A toy robot's left leg hangs from this piece, which a child pushes up from below onto a moving link and which the two shin halves trap for good. With the hip's crank pin as datum, y backward and z up, the link has two 2.8 mm pegs at y = ±3.9, z = 0, and between them a web 2.4 mm wide, down to z = -5.6, that tapers above z = -2.8 to 1.8 at z = 1.4; its seats and hooks stand 3.04 mm apart, and the shin's inner faces 3.0. Two 2.2 mm shin pins cross at (-3.6, -11.4) and (-10, -11.4), standing on one foot rolls the leg with 20 N mm, pushing it on should take less than 30 N, and 200,000 are made yearly.

Both neighbours ask for a plate 3.0 mm thick: it fills the shin and has 0.04 under the link's hooks, which therefore take the roll with hardly any rock.

Two C-clips at the top open upward, since the leg comes from below. Their bores are 2.7 mm, sprung 0.1 on the pegs, and their throats 2.5, so the pegs snap past. A slit 5.0 long and 1.4 wide behind each bore lengthens the jaws and lowers the push, which I estimate at 20 N and want tested.

A slot 2.6 mm wide between the clips clears the web. Beside the web's narrow top it leaves (2.6 - 1.8) / 2 = 0.4 mm for each inner jaw to spring into.

Below, the plate reaches forward to the two shin pins, in 2.3 mm holes with lead-ins. ABS springs enough for the clips. All clips, slots and holes run straight through the plate, so a simple two-part mould forms them.

The part in FreeCAD (millimetres):

```python
"""Thigh left. The origin is on the crank pin's axis, at the inner face."""

import math
import FreeCAD as App
import Part
from FreeCAD import Vector

PLAY = 0.2  # running fits, on the diameter
TIGHT = 0.1  # how far a clip is sprung open on its bar
BARB = 0.2  # a clip's throat is this much narrower than its bore
LEAD = 0.3  # lead-in of pegs and sockets
THIGH_PEG_Y, THIGH_PEG_D = 3.9, 2.8
THIGH_WEB = (2.4, -5.6, 1.4)
THIGH_THICK = 3.0
THIGH = [(-7.2, 1.6, 0.6), (-7.2, -2, 2), (-12.8, -7.8, 1), (-12.8, -14.2, 1), (-1.4, -14.2, 2), (2.2, -8.4, 2), (5.8, -6.6, 2), (7.2, -0.6, 2), (7.2, 1.6, 0.6)]
THIGH_SLIT = (5.0, 1.4)  # length and width of the slit behind each clip
THIGH_PINS, THIGH_PIN_D = [(-3.6, -11.4), (-10, -11.4)], 2.2


def rectangle(u0, u1, v0, v1, radius=0):
    return [(u0, v0, radius), (u1, v0, radius), (u1, v1, radius), (u0, v1, radius)]


def centred(size, at=(0, 0), radius=0):
    return rectangle(at[0] - size[0] / 2, at[0] + size[0] / 2, at[1] - size[1] / 2, at[1] + size[1] / 2, radius)


def turned_by(points, degrees, to=(0, 0)):
    c, s = math.cos(math.radians(degrees)), math.sin(math.radians(degrees))
    return [(to[0] + c * u - s * v, to[1] + s * u + c * v, *rest) for u, v, *rest in points]


def outline(points, height=0.0):
    """A face through points (y, z) or (y, z, corner radius), at that height along x."""
    corners, turns = [Vector(height, p[0], p[1]) for p in points], []
    for k, corner in enumerate(corners):
        a = (corners[k - 1] - corner).normalize()
        b = (corners[(k + 1) % len(corners)] - corner).normalize()
        radius, half = points[k][2] if len(points[k]) > 2 else 0, a.getAngle(b) / 2
        reach = radius / math.tan(half)
        middle = (a + b).normalize() * (radius / math.sin(half) - radius)
        turns.append((corner + a * reach, corner + middle, corner + b * reach))
    edges = []
    for turn, following in zip(turns, turns[1:] + turns[:1]):
        if (turn[0] - turn[2]).Length > 1e-6:
            edges.append(Part.Arc(*turn).toShape())
        edges.append(Part.LineSegment(turn[2], following[0]).toShape())
    return Part.Face(Part.Wire(edges))


def pad(points, start, end):
    """Extrudes an outline from start to end."""
    return outline(points, start).extrude(Vector(end - start, 0, 0))


def hole(at, d, mouth, floor, lead=0.0):
    """A round hole of diameter d, with a lead-in at its mouth."""
    base, way = Vector(mouth, *at), Vector(1, 0, 0)
    tool = Part.makeCylinder(d / 2, floor - mouth, base, way)
    if lead:
        tool = tool.fuse(Part.makeCone(d / 2 + lead, d / 2, lead, base, way))
    return tool


def slot(at, length, width):
    """The outline of a round-ended slot."""
    return centred((length, width), at, width / 2 - 0.05)


def clip(at, bar, degrees, reach, slit, start, end, tight=TIGHT):
    """The cutters of a C-clip that is sprung on its bar; the mouth opens toward degrees and flares out to reach, and a slit (length, width) runs back from its middle."""
    half, neck, (length, width) = (bar - tight - BARB) / 2, 0.25 * bar, slit
    mouth = [(0, -half), (neck, -half), (reach + 0.2, -half - LEAD), (reach + 0.2, half + LEAD), (neck, half), (0, half)]
    return [
        hole(at, bar - tight, start, end),
        pad(turned_by(mouth, degrees, at), start, end),
        pad(turned_by(slot((-length / 2, 0), length, width), degrees, at), start, end),
    ]


thigh = pad(THIGH, 0, THIGH_THICK)
thigh = thigh.makeChamfer(LEAD, [e for e in thigh.Edges if e.CenterOfMass.x > THIGH_THICK - 0.001])
cutters = []
for y in (-THIGH_PEG_Y, THIGH_PEG_Y):
    cutters += clip((y, 0), THIGH_PEG_D, 90, THIGH[0][1], THIGH_SLIT, 0, THIGH_THICK)
cutters.append(pad(centred((THIGH_WEB[0] + PLAY, PLAY - 2 * THIGH_WEB[1]), radius=0.5), 0, THIGH_THICK))
for at in THIGH_PINS:
    cutters.append(hole(at, THIGH_PIN_D + PLAY / 2, 0, THIGH_THICK, lead=LEAD))
for cutter in cutters:
    thigh = thigh.cut(cutter)

result = thigh.removeSplitter()
Part.show(result)
```
